The end of a drone's spray boom folds back by hand for transport. This is the moving half of its hinge. Datum: the upright fold axis, with z = 0 where the two halves meet.

- Fixed half: 18 mm wide. Its tongue lies below z = 0 and ends 9 mm past the axis, with the corner on the folding side rounded to 10 mm. From 9 mm inboard of the axis it rises to z = 9 as a shoulder. An M6 screw rises from it on the axis. Two 3 mm dowels, 6.2 mm either side of the axis along the boom, stand 2.5 mm proud.
- Above, a hand lever tightens on the screw over a 14 mm washer, whose underside is at z = 9.
- Moving boom: 16 × 1 mm tube, starting 19 mm from the axis when straight, with a 3 mm upright cross pin 36 mm from the axis.
- Motion: lift 3 mm, swing 90° clockwise seen from above, set down. It must be stopped and locked both straight and folded.
- Landing load: 4.2 N m of vertical bending at the axis.
- Wet chemicals, gritty hands. 40 a year.

The halves meet at mid-height, so this one is half-lapped: an 18 mm square body cut away to a 9 mm tongue, in 6061-T6, turned for its plug and then milled.

Four holes on the 6.2 mm radius, 90° apart, let the same two dowels lock it straight and folded. They are 3.1 mm across and 4 mm deep, so grit under a dowel doesn't hold the joint open. The pivot hole is reamed to 6.1 mm. One corner of the tongue is rounded to 10 mm so that it can swing; the square corner stops it straight and the flank stops it folded.

Landing tries to pry the lap open about its edge, 9 mm from the screw: 4.2 / 0.009 = 470 N, which a hand-tight M6 holds. A 13.7 mm plug, 30 mm long, is glued into the tube and pinned. The dowels' 0.1 mm of play shows at the boom's tip until the lever is tight.

The part in build123d (millimetres):

```python
"""Outer knuckle, drawn upside down: half a turn about Y brings its tongue above z = 0, as in the brief, and its plug toward +X."""

import math
from build123d import *

PIN_D = 3
PLUG_PLAY = 0.3
BOOM_D = 16
BOOM_WALL = 1
KNUCKLE_W = 18
KNUCKLE_BACK = 19
KNUCKLE_END = 49
KNUCKLE_PIN = 36
KNUCKLE_ROUND = 10
KNUCKLE_BORE = 6.1
DOWEL_R = 6.2
DOWEL_HOLE = (3.1, 4)
KNUCKLE_PLUG_D = BOOM_D - 2 * BOOM_WALL - PLUG_PLAY
BOTTOM = (Align.CENTER, Align.CENTER, Align.MIN)
TOP = (Align.CENTER, Align.CENTER, Align.MAX)
ALONG_X = Rot(0, 90, 0)


def sin(degrees):
    return math.sin(math.radians(degrees))


def cos(degrees):
    return math.cos(math.radians(degrees))


def polar(radius, degrees):
    return radius * cos(degrees), radius * sin(degrees)


DOWEL_HOLES = [polar(DOWEL_R, a) for a in (0, 90, 180, 270)]


def turned(*corners):
    """A round piece about Z, from its half section as (radius, z)."""
    with BuildPart() as piece:
        with BuildSketch(Plane.XZ):
            Polygon(*corners, align=None)
        revolve(axis=Axis.Z)
    return piece.part


def knuckle(hole, dowels, dowel_hole, depth):
    """Half of a rule joint about Z. Its square corner stops the boom straight, its flank stops it folded, and two dowels lock it in both places."""
    half, plug = KNUCKLE_W / 2, KNUCKLE_PLUG_D / 2
    with BuildPart() as piece:
        with BuildSketch(Plane.XY.offset(-half)) as plan:
            Polygon((-KNUCKLE_BACK, -half), (half, -half), (half, half), (-KNUCKLE_BACK, half), align=None)
            fillet(plan.vertices().sort_by_distance((half, -half))[0], KNUCKLE_ROUND)
        extrude(amount=KNUCKLE_W)
        Box(KNUCKLE_W, KNUCKLE_W, KNUCKLE_W, align=BOTTOM, mode=Mode.SUBTRACT)
        with Locations(*dowels):
            Cylinder(dowel_hole / 2, depth, align=TOP, mode=Mode.SUBTRACT)
        with Locations(ALONG_X):
            add(turned((0, -KNUCKLE_END), (plug - 1, -KNUCKLE_END), (plug, 1 - KNUCKLE_END), (plug, -KNUCKLE_BACK), (0, -KNUCKLE_BACK)))
        Hole(hole / 2)
        with Locations((-KNUCKLE_PIN, 0)):
            Hole(PIN_D / 2)
    return piece.part


result = knuckle(KNUCKLE_BORE, DOWEL_HOLES, *DOWEL_HOLE)
```
